- Spine of a belt-driven lift; 1,000 a year, indoors. In mm: x forward from the host's face, y from the centreline, z from the lower end.
- Host, screwed from the front: M3 at y −13, z 29.3, 67.8, 106.3; y 13, z 29.3, 106.3. Pins 3 mm: y 0, z 35, 100.
- Behind: motor at z 150, pilot 22, M3 on 26 square, ±2 adjustment; tension block, M4 at y ±10.5, z 123.5.
- Idler axle 4 mm, z 16.5, head 6 × 1.5 behind.
- Rail 9 × 98: underside x 22.5, from z 29.5, M3 every 20 from z 42.5.
- Belt runs y ±7, x 13–19. Its jaw, x 8–19.5, y 3.6–7.6, 22 long, enters from the front at z 98 and travels z 39–115.
- Stop pins 4 mm: y 11, z 38, 117.
- End sensors: M2 at x 5.5, y −15, −7. Bracket on +y edge: M3, z 70, 97.

The rail's seat, the pins and the axle must agree with one another, so I mill everything from one 6061 bar. A casting would still need all of these machined, and at 1,000 a year its die as well.

The plate is 170 × 35 × 7.5 mm, which leaves 2.25 mm on each side of an M3 thread in its edge. A rib 15 mm high lifts the rail over the belt. It spans only y −4.5 to 3, so the jaw passes with 0.6 mm to spare. A ledge 2 mm thick then carries the rail's overhanging edge, and its 1.2 mm shoulder aligns the rail. The ledge is interrupted at z 98, where the jaw enters: for 29 mm at its edge and, as the corners are round, for 25 mm at the jaw's inner side.

Slots give the motor its ±2 mm. The upper M2 hole at y −15 breaks up to 0.5 mm into the side of one slot. The first 3.6 mm of its thread stay whole, which is enough for the 3 mm that the sensor's screw goes in. A hole that stopped short of the slot would leave no thread to spare, so I keep the depth and have this hole drilled and tapped before that slot is milled; the other way round, the drill may wander and snap. Counterbores 3.5 mm deep sink the host's screw heads, out of the way of the moving parts, and one 1.7 mm deep keeps the axle's head below the host's face. The pin holes are reamed. Black anodising covers the rest, with the fits masked.

CAD program (FreeCAD, mm):

```python
"""Base."""

import FreeCAD as App
import Part
from FreeCAD import Vector

UP = Vector(0, 0, 1)
DOWN = Vector(0, 0, -1)
FRONT = Vector(1, 0, 0)
BACK = Vector(-1, 0, 0)
FAR = Vector(0, 1, 0)
CLEAR = {2: 2.4, 2.5: 2.9, 3: 3.4, 4: 4.5}  # clearance hole of each thread
PITCH = {2: 0.4, 2.5: 0.45, 3: 0.5, 4: 0.7, 5: 0.8}
LEAD_IN = 0.3
REAM_STOCK, REAM_RUN_ON = 0.2, 1
STROKE, STROKE_TOP, OVERRUN = 50, 3.5, 1.5
RISE, DROP = STROKE_TOP + OVERRUN, STROKE - STROKE_TOP + OVERRUN
BELT_LENGTH = 312
BELT_PITCH = 3
PULLEY_TEETH = 15
CENTRES = (BELT_LENGTH - PULLEY_TEETH * BELT_PITCH) / 2
MOTOR_Z = 150
IDLER_Z = MOTOR_Z - CENTRES
AXLE_D = 4
AXLE_SINK = (6.5, 1.7)
BASE_L, BASE_W, BASE_T = 170, 35, 7.5
RIB_H = 15
RIB_Y = (-4.5, 3)  # the far flank is undercut for the belt jaw
LEDGE_Y, LEDGE_T, SHOULDER_H = 5.6, 2, 1.2  # over the undercut a ledge bears the rail's far edge, and its shoulder is the rail's datum
LEDGE_GAP, LEDGE_GAP_R = 31, 5.5  # the jaw goes in here
TENSION_TRAVEL, OPENING_W = 2, 22.1
HOST_Y, HOST_Z = 13, [29.3 + 38.5 * k for k in range(3)]
HOST_HOLES = [(-HOST_Y, z) for z in HOST_Z] + [(HOST_Y, z) for z in HOST_Z[::2]]
HOST_PINS, HOST_PIN_D, HOST_PIN_DEPTH = (35, 100), 3, 6  # H7 in the back, for the host's two pins
HOST_SINK = (7, 3.5)
BLOCK_Z = 123.5
BLOCK_SCREW_Y = 10.5
RAIL_W = 9
RAIL_L = 98
RAIL_Z = 29.5
RAIL_X = BASE_T + RIB_H
RAIL_HOLES = [13 + 20 * k for k in range(5)]
RAIL_TAP = 7
CARRIAGE_Z = 99
CLAMP_LEG = 20
FIRST_TOOTH = MOTOR_Z - -PULLEY_TEETH / 4 % 1 * BELT_PITCH
JAW_Z = FIRST_TOOTH - round((FIRST_TOOTH - CARRIAGE_Z) / BELT_PITCH) * BELT_PITCH - CARRIAGE_Z
STOP_Y = 11
STOP_HOLE = 3.98
BUFFER_D = 6
STOPS = [CARRIAGE_Z + RISE + (CLAMP_LEG + BUFFER_D) / 2, CARRIAGE_Z - DROP - (CLAMP_LEG + BUFFER_D) / 2]
SENSOR_PITCH = 8
LIMIT_FORK = (15.5, 13, 9.5)
LIMIT_SCREW_X = 5.5
LIMIT_TAP = 4  # the upper hole at y -15 runs into a motor slot: drill and tap it before that slot is milled
LIMIT_Y = (LIMIT_FORK[1] - BASE_W) / 2
LIMIT_SCREWS = [LIMIT_Y + way * SENSOR_PITCH / 2 for way in (-1, 1)]
MOTOR_HOLES = 26  # NEMA 14, side of the square of screws
MOTOR_CORNERS = [(x * MOTOR_HOLES / 2, y * MOTOR_HOLES / 2) for x, y in ((1, 1), (-1, 1), (-1, -1), (1, -1))]
BRACKET_Z, BRACKET_SCREWS, BRACKET_TAP = 70, (0, 27), 9


def slot(y, z, travel, width):
    """An upright slot's solid, through the plate."""
    r = width / 2
    low, high = z - travel / 2, z + travel / 2
    outline = [
        Part.LineSegment(Vector(0, y + r, low), Vector(0, y + r, high)),
        Part.Arc(Vector(0, y + r, high), Vector(0, y, high + r), Vector(0, y - r, high)),
        Part.LineSegment(Vector(0, y - r, high), Vector(0, y - r, low)),
        Part.Arc(Vector(0, y - r, low), Vector(0, y, low - r), Vector(0, y + r, low)),
    ]
    return Part.Face(Part.Wire([c.toShape() for c in outline])).extrude(Vector(BASE_T, 0, 0))


def bore(shape, places, d, depth, point=False):
    """Holes that go in against each place's way; with point, they end in a drill's cone."""
    for at, way in places:
        shape = shape.cut(Part.makeCylinder(d / 2, depth, at, -way))
        if point:
            shape = shape.cut(Part.makeCone(d / 2, 0, 0.3 * d, at - way * depth, -way))
    return shape


def blind_thread(shape, places, d, depth):
    """A tapped hole, and the tap drill's run-on of two pitches under it."""
    shape = bore(shape, places, d - PITCH[d], depth + 2 * PITCH[d], point=True)
    return bore(shape, places, d, depth)


def pilot_drill(d):
    """The stock drill that goes before a reamer."""
    return round(d - REAM_STOCK, 1)


def blind_ream(shape, places, d, depth):
    """A locating pin's hole, and the drill's run-on under it."""
    shape = bore(shape, places, pilot_drill(d), depth + REAM_RUN_ON, point=True)
    shape = bore(shape, places, d, depth)
    return lead_in(shape, places, d)


def lead_in(shape, places, d):
    for at, way in places:
        shape = shape.cut(Part.makeCone(d / 2 + LEAD_IN, d / 2, LEAD_IN, at, -way))
    return shape


half = BASE_W / 2
under, top = RAIL_X - LEDGE_T, RAIL_X + SHOULDER_H
profile = [(BASE_T, RIB_Y[0]), (RAIL_X, RIB_Y[0]), (RAIL_X, RAIL_W / 2), (top, RAIL_W / 2), (top, LEDGE_Y), (under, LEDGE_Y),
           (under, RIB_Y[1]), (BASE_T, RIB_Y[1])]
outline = Part.makePolygon([Vector(x, y, RAIL_Z) for x, y in profile + profile[:1]])
rib = Part.Face(outline).extrude(Vector(0, 0, RAIL_L))

gap = Part.makeBox(top, LEDGE_GAP, LEDGE_GAP, Vector(0, RIB_Y[1], CARRIAGE_Z + JAW_Z - LEDGE_GAP / 2))
gap = gap.makeFillet(LEDGE_GAP_R, [e for e in gap.Edges if e.BoundBox.XLength > 1])
rib = rib.cut(gap)

plate = Part.makeBox(BASE_T, BASE_W, BASE_L, Vector(0, -half, 0))
base = plate.fuse(rib).removeSplitter()

# the motor slides in these to tension the belt
base = base.cut(slot(0, MOTOR_Z, 2 * TENSION_TRAVEL, OPENING_W))
for y, z in MOTOR_CORNERS:
    base = base.cut(slot(y, MOTOR_Z + z, 2 * TENSION_TRAVEL, CLEAR[3]))

host = [(Vector(BASE_T, y, z), FRONT) for y, z in HOST_HOLES]
base = bore(base, host, CLEAR[3], BASE_T)
base = bore(base, host, *HOST_SINK)
base = blind_ream(base, [(Vector(0, 0, z), BACK) for z in HOST_PINS], HOST_PIN_D, HOST_PIN_DEPTH)
base = bore(base, [(Vector(BASE_T, way * BLOCK_SCREW_Y, BLOCK_Z), FRONT) for way in (-1, 1)], 4, BASE_T)
base = blind_thread(base, [(Vector(RAIL_X, 0, RAIL_Z + z), FRONT) for z in RAIL_HOLES], 3, RAIL_TAP)
pins = [(Vector(BASE_T, STOP_Y, z), FRONT) for z in STOPS]
base = bore(base, pins, STOP_HOLE, BASE_T)
base = lead_in(base, pins, STOP_HOLE)
base = bore(base, [(Vector(0, 0, IDLER_Z), BACK)], AXLE_D, BASE_T)
base = bore(base, [(Vector(0, 0, IDLER_Z), BACK)], *AXLE_SINK)
base = lead_in(base, [(Vector(AXLE_SINK[1], 0, IDLER_Z), BACK)], AXLE_D)
base = blind_thread(base, [(Vector(LIMIT_SCREW_X, y, z), way) for y in LIMIT_SCREWS for z, way in ((0, DOWN), (BASE_L, UP))], 2, LIMIT_TAP)
base = blind_thread(base, [(Vector(BASE_T / 2, half, BRACKET_Z + z), FAR) for z in BRACKET_SCREWS], 3, BRACKET_TAP)

result = base.removeSplitter()
Part.show(result)
```
